A circuit breaker's 20 mm steel main shaft needs a small arm that does two jobs: the opening spring pulls on it, and it carries the pin that shows whether the contacts are open or closed. One per breaker, 2,000 a year.

With the contacts open, measure from the shaft's axis. Angles start from horizontal toward the rear and count upward.
- The spring's end loop, of 2 mm wire, hooks in at 30 mm radius and −135°. Its coils are 13 mm across, and its other end hangs on a rod 100 mm in front of the axis and 18 mm below it.
- A 5 mm steel pin sits at 32 mm radius and 155°. It moves a light indicator flag. A small pawl rests on the arm itself, 6 mm above the pin's axis.
- The case's flat front stands 13 mm behind the shaft's axis.

The shaft swings 50° to close. The spring then pulls hardest, 5.6 N/mm x 30 mm = 170 N, almost square to the arm, and throws the contacts open when the latch lets go. The arm must never slip on the shaft, which is S355.

Both points lie in one plane, so the arm is a flat plate, laser-cut from 3 mm S355 and welded to the shaft. The weld can't slip under repeated shocks, and the steels match. At 2,000 a year a blanking die would hardly pay.

The outline is a bent lever: a 25 mm round about the shaft, with one limb to the spring and one to the pin. The round leaves 2.5 mm of steel outside the 20 mm bore, so the fillet weld has an unbroken ring to run on. It clears the case by 0.5 mm.

The spring limb narrows from the round to 10 mm at its eye. Just outside the round it is 19 mm wide, and the pull acts 17.5 mm away: 170 x 17.5 / 188 mm³ = 16 MPa, which leaves ample reserve for shock.

The spring's hole is 4 mm, so that 2 mm wire can swivel as the shaft turns; 3 mm of steel remains round it. The pin's hole is reamed to 5 mm for a press fit, and the end round it has the pawl's 6 mm radius.

All the way round, that radius comes too close to the spring. With the contacts closed, the spring's line passes 12.6 mm from the pin's axis: 12.6 - 6.5 for the coils - 6 for the radius leaves 0.1 mm, less than the coils' diameter varies, so they can rub. So the end has a flat 4.5 mm from the pin's axis, facing 213° with the contacts open. That leaves 1.6 mm to the coils and 2 mm of steel at the pin, and the pawl's side keeps its radius.

The model, in OpenSCAD:

```openscad
// Spring arm.

$fn = 96;

MAIN_SHAFT = [122, 205];
MAIN_D = 20;
LIGHT_ARM_T = 3;
SPRING_EYE = polar(MAIN_SHAFT, 30, -135);
FLAG_PIN = polar(MAIN_SHAFT, 32, 155);
PIN_FLAT = 4.5;  // from the pin's axis
PIN_FLAT_ANGLE = 213;  // faces the spring's coils once the contacts have closed

eps = 0.01;

function polar(centre, radius, angle) = centre + radius * [cos(angle), sin(angle)];

module disc(point, d) {
    translate(point) circle(d = d);
}

// The outline that runs round each eye [centre, radius] and on to the next.
module lever(eyes) {
    for (i = [0 : len(eyes) - 2])
        hull()
            for (e = [eyes[i], eyes[i + 1]])
                disc(e[0], 2 * e[1]);
}

// Extrudes a sketch in (y, z).
module along_x(x0, x1) {
    translate([x0, 0, 0])
        rotate([90, 0, 90])
            linear_extrude(height = x1 - x0)
                children();
}

eye = SPRING_EYE - MAIN_SHAFT;
pin = FLAG_PIN - MAIN_SHAFT;

difference() {
    along_x(-LIGHT_ARM_T / 2, LIGHT_ARM_T / 2)
        lever([[eye, 5], [[0, 0], 12.5], [pin, 6]]);

    along_x(-LIGHT_ARM_T / 2 - eps, LIGHT_ARM_T / 2 + eps) {
        disc([0, 0], MAIN_D);
        disc(eye, 4);
        disc(pin, 5);
        // The flat is cut no longer than the pin's end, since the spring's eye lies beyond its line.
        translate(pin) rotate(PIN_FLAT_ANGLE) translate([PIN_FLAT, -6]) square([6, 12]);
    }
}
```
